A 41 kg spray drone stands on two legs, one each side; this is the left. In flight they also carry its tank and battery. Datum: ground under the rotor centre, nose to -y, x to the right as seen from the nose, mm.
- Two sockets, screwed under the frame, bore 19.5, at x -178. Their axes meet the frame's underside (z 477) at y -189 and y -3, and lean 16° forward and 30° rearward going down. They accept the part from 8 to 31 along the axis, with an M3 cross bolt along x at 20.
- Clamps for other tubes, each with two 3 mm locating pegs, one from either side, on the front axis at z 259 and 312, and on the rear one at z 250. These tubes leave square to the axis: the one at z 312 along x, the other two toward x -143, z 224. The pegs stand square to both the axis and the tube.
- Ground contact: at least 200 outside the centreline and 400 long, on two push-on foam sleeves, 30 across and 135 long.
- Hard landings on stubble; a bent one is replaced by itself.

One tube can be both struts and the skid, so there are no joints near the ground to work loose, and a bent leg is a single spare. I use 6061 tube, 19.05 × 1.5 mm, brought to T6 after bending. The struts splay, so one socket goes on before it is screwed up. The sockets' screws go in from above, and the arms' clamps then cover them. So a spare leg goes in with both sockets left on: its struts are sprung apart by 23 × (sin 16° + sin 30°) = 18 mm, which takes about 20 N. A badly bent leg may have to be sawn through to come out.

The struts run straight from the sockets down to z 105, past all three clamps. There they kick outward by 50 mm, which puts the skid 228 mm from the centreline. At rest each corner carries about 100 N, and the kick alone bends the tube with 5 N m, or 15 MPa. The rest of a hard landing has to be tested.

All four bends have the same 38 mm radius, so one tool serves. They stretch the tube's outside by 9.5 / 38 = 25%, and 6061-T6 breaks at about 12%. So bend annealed tube (6061-O) over a mandrel, solution-treat the leg, straighten it on a jig, age it to T6 and drill it last. They leave about 458 mm of straight skid, enough for both foam sleeves. Cross holes of 3.4 mm take the socket bolts and the clamps' pegs, which fix each clamp's height and angle.

CAD program (CadQuery, mm):

```python
"""Left leg."""

import math
import cadquery as cq

ARM_Z = 505
PLATE_T = 1.9
CLAMP_H = 52
FRAME_LOW = ARM_Z - CLAMP_H / 2
UNDERSIDE = FRAME_LOW - PLATE_T
TANK_FLOOR = 235
LEG_D = 19.05
BRACE_D = 15.875
LEG_WALL = 1.5
LEG_BEND = 38
LEG_X, SKID_X, SKID_Z, KNEE_Z = 178, 228, 15, 105
LEG_ENDS = {"Front": (-1, 16, -296, -311, 259), "Rear": (1, 30, 212, 241, 250)}
SOCKET_FLOOR = 8
SOCKET_BOLT = 20
CROSS_Z, BRACE_X, TRAY_T = 312, 143, 3.04
TRAY_Z = TANK_FLOOR - TRAY_T
BRACE_Z = TRAY_Z - BRACE_D / 2


def sin(degrees):
    return math.sin(math.radians(degrees))


def cos(degrees):
    return math.cos(math.radians(degrees))


def tan(degrees):
    return math.tan(math.radians(degrees))


def rod(d, start, end):
    """A cylinder from point to point."""
    return cq.Solid.makeCylinder(d / 2, (end - start).Length, start, end - start)


def leg_at(end, z, side=1):
    """Where a leg's axis lies at that height."""
    way, rake, knee, *_ = LEG_ENDS[end]
    return cq.Vector(side * LEG_X, knee - way * (z - KNEE_Z) * tan(rake), z)


def leg_up(end):
    way, rake, *_ = LEG_ENDS[end]
    return cq.Vector(0, -way * sin(rake), cos(rake))


def leg_path(side):
    front, rear = (
        [
            leg_at(end, UNDERSIDE, side) - leg_up(end) * SOCKET_FLOOR,
            leg_at(end, KNEE_Z, side),
            cq.Vector(side * SKID_X, LEG_ENDS[end][3], SKID_Z),
        ]
        for end in LEG_ENDS
    )
    return front + rear[::-1]


def brace_end(end, side):
    """The tee clamp's middle and the brace's bend; the brace leaves square to the leg."""
    way, rake, _, _, z = LEG_ENDS[end]
    tee = leg_at(end, z, side)
    return tee, cq.Vector(side * BRACE_X, tee.y - way * (z - BRACE_Z) / tan(rake), BRACE_Z)


def bent_tube(points, d, radius):
    edges, at = [], points[0]
    for a, b, c in zip(points, points[1:], points[2:]):
        into, out = (b - a).normalized(), (c - b).normalized()
        half = math.degrees(into.getAngle(out)) / 2
        start = b - into * (radius * tan(half))
        end = b + out * (radius * tan(half))
        middle = b + (out - into).normalized() * (radius * (1 / cos(half) - 1))
        edges += [cq.Edge.makeLine(at, start), cq.Edge.makeThreePointArc(start, middle, end)]
        at = end
    path = cq.Wire.assembleEdges([*edges, cq.Edge.makeLine(at, points[-1])])
    return (
        cq.Workplane(cq.Plane(origin=points[0], normal=points[1] - points[0]))
        .circle(d / 2)
        .circle(d / 2 - LEG_WALL)
        .sweep(path, transition="transformed")
    )


def leg_bolts(side):
    return [leg_at(end, UNDERSIDE, side) - leg_up(end) * SOCKET_BOLT for end in LEG_ENDS]


def leg_holes(side):
    """For the sockets' bolts, and for the pegs that locate the tee clamps"""
    across = cq.Vector(1, 0, 0)
    holes = [(at, across) for at in leg_bolts(side)]
    for end in LEG_ENDS:
        tee, bend = brace_end(end, side)
        holes.append((tee, (bend - tee).cross(leg_up(end)).normalized()))
    holes.append((leg_at("Front", CROSS_Z, side), across.cross(leg_up("Front"))))
    return holes


def make_leg(side):
    leg = bent_tube(leg_path(side), LEG_D, LEG_BEND)
    for at, way in leg_holes(side):
        leg = leg.cut(cq.Workplane(obj=rod(3.4, at - way * 15, at + way * 15)))
    return leg


result = make_leg(-1)
```
